- Front end of a 2 kW servo motor: carries the motor on its machine and holds the front bearing and seal. 10,000 a year.
- Datum: mounting face z = 0, rearward positive, on the shaft axis.
- Machine: 130 mm square face, pilot 110 h7 reaching z = -5, four M8 bolts on a 145 mm circle at the diagonals.
- Motor housing: butts at z = 14, bore 120 H7, with an O-ring 120 x 1.5 at the joint. Four M5 socket screws on a 135 mm circle (60, 150, 240, 330 degrees) pull it on; their heads stay below the mounting face.
- Bearing 52 x 15, front at z = 3.5, locked both ways: 1,240 N across, 300 N along.
- Seal 40 x 7, front at z = -5. Between seal and bearing sits a shaft clip 33 mm across, fitted from the front.
- Winding heads start at z = 21 outside radius 38; the rotor at z = 32.
- Coolant splash outside.

The faces, the centring diameters, the bores and the screw holes need machining; webs, ribs and pockets can stay as cast. So it is an A380 die casting with about 0.5 mm stock on the turned faces.

Bearing bore, clip groove and the 120 js7 spigot all open to the rear, so one chucking can keep them concentric. A 55 mm groove takes a circlip behind the bearing, and a shoulder stops it in front. The shoulder's 37 mm hole passes the 33 mm shaft clip.

Between hub and rim the web is 5 mm thick, with eight 3 mm ribs behind it. Cores thin the corners to 4 mm and leave bosses round the screws. Counterbores 5.5 mm deep sink the 5 mm screw heads. The tie holes' inner edges lie at radius 64.6, outside the O-ring, so the screws need no seals. The hub ends at z = 25, but inside radius 32, clear of the windings.

The model, in build123d:

```python
"""Front flange."""

import functools
import math
from build123d import *

FRAME, FLANGE_T, FLANGE_R, EDGE_BREAK = 130, 14, 8, 0.4  # IEC-style 130 servo flange
PILOT_D, PILOT_H = 109.98, 5  # 110 h7
MOUNT_PCD, MOUNT_D = 145, 9  # for M8 bolts
TIE_PCD = 135
TIE_ANGLE = 60
TIE_CLEAR = 5.8
TIE_SINK_D, TIE_SINK_H = 10.5, 5.5
RIM_R, HUB_R, RECESS_H, FACE_RIB_W, FACE_RIB_H = 48.5, 31.5, 3, 4.5, 2.2
STOCK, CAST_DRAFT, CORE_DRAFT = 0.5, 1.5, 2.5  # machining stock and draft of the die casting
WEB_T, RIB_T, RIBS = 5, 3, 8
SEAL_OD = 40
SEAL_DEPTH = 7.3
SEAL_LIP_D = 37
FRONT_BEARING = (25, 52, 15, 33.6)
FRONT_BEARING_Z, FRONT_HUB_END = 3.5, 25
BORE_CLIP_D = 55
BORE_CLIP_W = 2.15
POCKET_R, POCKET_RIM, POCKET_FROM, POCKET_FLOOR = 62.6, 2, 15, 4  # cores in the flange's corners
HOUSING_BORE = 120
SPIGOT_D, SPIGOT_L, SPIGOT_IN_R, LEAD_IN = HOUSING_BORE, 6, 57, 0.5  # the spigot is a transition fit in the housing, H7/js7
LOW = (Align.CENTER, Align.CENTER, Align.MIN)


def polar(radius, angle):
    return radius * math.cos(math.radians(angle)), radius * math.sin(math.radians(angle))


def ring_of(radius, first, count):
    return [polar(radius, first + 360 / count * k) for k in range(count)]


def outline(plane, points, radius=0):
    """A closed polygon on a plane; a third number in a point rounds that corner."""
    path, count = [], len(points)
    for k, p in enumerate(points):
        corner, r = Vector(*p[:2]), p[2] if len(p) > 2 else radius
        back, ahead = ((Vector(*points[n % count][:2]) - corner).normalized() for n in (k - 1, k + 1))
        half = math.radians(back.get_angle(ahead)) / 2
        run, bulge = r / math.tan(half), r / math.sin(half) - r
        path.append((corner + back * run, corner + (back + ahead).normalized() * bulge, corner + ahead * run) if r else (corner,))
    edges = []
    for here, after in zip(path, path[1:] + path[:1]):
        edges += [Edge.make_three_point_arc(*here)] if len(here) > 1 else []
        edges.append(Edge.make_line(here[-1], after[0]))
    face = Face(Wire(edges))
    return plane * (face if face.normal_at().Z > 0 else -face)


def patch(plane, u0, u1, v0, v1, radius=0):
    return outline(plane, [(u0, v0), (u1, v0), (u1, v1), (u0, v1)], radius)


def level(z):
    return Plane.XY.offset(z)


def drafted(face, amount, draft):
    """A face drawn out along its normal (or against it), narrowing by the draft angle."""
    return Solid.extrude_taper(face if amount > 0 else -face, face.normal_at() * amount, draft)


def pin(at, way, d, length, draft=0):
    plane = Plane(at, z_dir=way)
    return Solid.make_cone(d / 2, d / 2 - length * math.tan(math.radians(draft)), length, plane) if draft else Solid.make_cylinder(d / 2, length, plane)


def turned(points):
    """A solid of revolution about z from (radius, z) corners."""
    return Solid.revolve(outline(Plane.XZ, points), 360, Axis.Z)


def countersink(at, way, d):
    """Breaks the edge of a hole's mouth, through the machining stock too."""
    return pin(Vector(at) - Vector(way) * STOCK, way, d + 2 * (EDGE_BREAK + STOCK), d / 4, 45)


TIE_HOLES = ring_of(TIE_PCD / 2, TIE_ANGLE, 4)
MOUNT_HOLES = ring_of(MOUNT_PCD / 2, 45, 4)
FACE_HOLES = [(*p, MOUNT_D) for p in MOUNT_HOLES] + [(*p, TIE_SINK_D) for p in TIE_HOLES]
BORE_CLIP_Z = FRONT_BEARING_Z + FRONT_BEARING[2]


def corner_pockets(face, depth, bosses):
    """The cores that thin the flange's four corners outside the O-ring, round its bosses (x, y, diameter)."""
    z, way, reach = face.center().Z, (0, 0, math.copysign(1, depth)), abs(depth) + 1
    solid = [pin((x, y, z), way, d, reach, -CORE_DRAFT) for x, y, d in [(0, 0, 2 * POCKET_R), *bosses]]
    solid += [drafted(patch(level(z), -a, a, -b, b), way[2] * reach, -CORE_DRAFT) for a, b in ((FRAME, POCKET_FROM), (POCKET_FROM, FRAME))]
    return [pocket for pocket in drafted(face, depth, CORE_DRAFT).cut(*solid).solids() if pocket.volume > 150]


@functools.cache
def flange_casting():
    floor, back = RECESS_H - PILOT_H, RECESS_H - PILOT_H + WEB_T
    pilot, seal, lip, seat = PILOT_D / 2 + STOCK, SEAL_OD / 2 - STOCK, SEAL_LIP_D / 2 - STOCK, FRONT_BEARING[1] / 2 - 0.3
    spigot, end, shoulder = SPIGOT_D / 2 + STOCK, FLANGE_T + SPIGOT_L, SEAL_DEPTH - PILOT_H - STOCK
    with BuildPart() as casting:
        add(drafted(patch(level(-STOCK), -FRAME / 2, FRAME / 2, -FRAME / 2, FRAME / 2, FLANGE_R), FLANGE_T + 2 * STOCK, CAST_DRAFT))
        chamfer(casting.faces().sort_by(Axis.Z)[-1].edges(), STOCK + EDGE_BREAK)
        Cylinder(SPIGOT_IN_R + 1.5, 4 * FLANGE_T, mode=Mode.SUBTRACT)
        add(turned([(spigot + 0.2, -STOCK), (pilot + 0.2, -STOCK), (pilot, -PILOT_H), (RIM_R + 0.2, -PILOT_H, 0.6), (RIM_R - 0.2, floor, 1),
                    (HUB_R + 0.2, floor, 1), (HUB_R - 0.2, -PILOT_H, 1), (seal + 0.1, -PILOT_H), (seal - 0.3, shoulder), (lip, shoulder),
                    (lip + 0.3, FRONT_BEARING_Z + 0.3), (seat - 0.7, FRONT_BEARING_Z + 0.3), (seat, FRONT_HUB_END), (HUB_R - 0.6, FRONT_HUB_END),
                    (HUB_R + 0.2, back, 1.5), (SPIGOT_IN_R - 0.7, back, 1.5), (SPIGOT_IN_R, end), (spigot, end), (spigot + 0.2, FLANGE_T + STOCK)]))
        face_rib = drafted(patch(level(floor + 0.2), HUB_R - 2, RIM_R + 2, -FACE_RIB_W / 2, FACE_RIB_W / 2), -FACE_RIB_H - 0.2, 12)
        with PolarLocations(0, 4, 45):
            add(face_rib)
        rib = drafted(patch(level(back - 0.5), HUB_R - 2, SPIGOT_IN_R + 1, -RIB_T / 2, RIB_T / 2), FLANGE_T - back - 2, CORE_DRAFT)
        with PolarLocations(0, RIBS, 180 / RIBS):
            add(rib)
        bosses, rim = [(*p, MOUNT_D + 6) for p in MOUNT_HOLES] + [(*p, TIE_SINK_D + 3) for p in TIE_HOLES], FRAME / 2 - POCKET_RIM
        pockets = corner_pockets(patch(level(FLANGE_T + STOCK), -rim, rim, -rim, rim, FLANGE_R - POCKET_RIM), POCKET_FLOOR - FLANGE_T - STOCK, bosses)
        cored = [pin((x, y, FLANGE_T + STOCK), (0, 0, -1), d - 0.5, FLANGE_T + 2 * STOCK, CORE_DRAFT) for holes, d in ((MOUNT_HOLES, MOUNT_D), (TIE_HOLES, TIE_CLEAR)) for x, y in holes]
        mouths = [countersink((x, y, FLANGE_T), (0, 0, -1), MOUNT_D) for x, y in MOUNT_HOLES]
        add(pockets + cored + mouths, mode=Mode.SUBTRACT)
    return casting.part


pilot, spigot, end, seal, seat = PILOT_D / 2, SPIGOT_D / 2, FLANGE_T + SPIGOT_L, SEAL_OD / 2, FRONT_BEARING[1] / 2
with BuildPart() as flange:
    add(flange_casting())
    add(turned([(FRAME, 0), (pilot, 0), (pilot, LEAD_IN - PILOT_H), (pilot - 1.5, -PILOT_H - 1), (FRAME, -PILOT_H - 1)]), mode=Mode.SUBTRACT)
    add(turned([(FRAME, FLANGE_T), (spigot, FLANGE_T), (spigot, end - LEAD_IN), (spigot - 1.5, end + 1), (FRAME, end + 1)]), mode=Mode.SUBTRACT)
    add(turned([(0, -PILOT_H - 1), (seal + 1.5, -PILOT_H - 1), (seal, LEAD_IN - PILOT_H), (seal, SEAL_DEPTH - PILOT_H), (SEAL_LIP_D / 2, SEAL_DEPTH - PILOT_H),
                (SEAL_LIP_D / 2, FRONT_BEARING_Z), (seat, FRONT_BEARING_Z), (seat, BORE_CLIP_Z), (BORE_CLIP_D / 2, BORE_CLIP_Z),
                (BORE_CLIP_D / 2, BORE_CLIP_Z + BORE_CLIP_W), (seat, BORE_CLIP_Z + BORE_CLIP_W), (seat, FRONT_HUB_END - LEAD_IN),
                (seat + 1.5, FRONT_HUB_END + 1), (0, FRONT_HUB_END + 1)]), mode=Mode.SUBTRACT)
    face = flange.faces().filter_by(Plane.XY).filter_by_position(Axis.Z, -0.01, 0.01).sort_by(SortBy.AREA)[-1]
    chamfer(face.outer_wire().edges(), EDGE_BREAK)
    with Locations(*MOUNT_HOLES):
        Cylinder(MOUNT_D / 2, FLANGE_T, align=LOW, mode=Mode.SUBTRACT)
    with Locations(*TIE_HOLES):
        Cylinder(TIE_CLEAR / 2, FLANGE_T, align=LOW, mode=Mode.SUBTRACT)
        Cylinder(TIE_SINK_D / 2, TIE_SINK_H, align=LOW, mode=Mode.SUBTRACT)
    add([countersink((x, y, 0), (0, 0, 1), d) for x, y, d in FACE_HOLES], mode=Mode.SUBTRACT)

result = flange.part
```
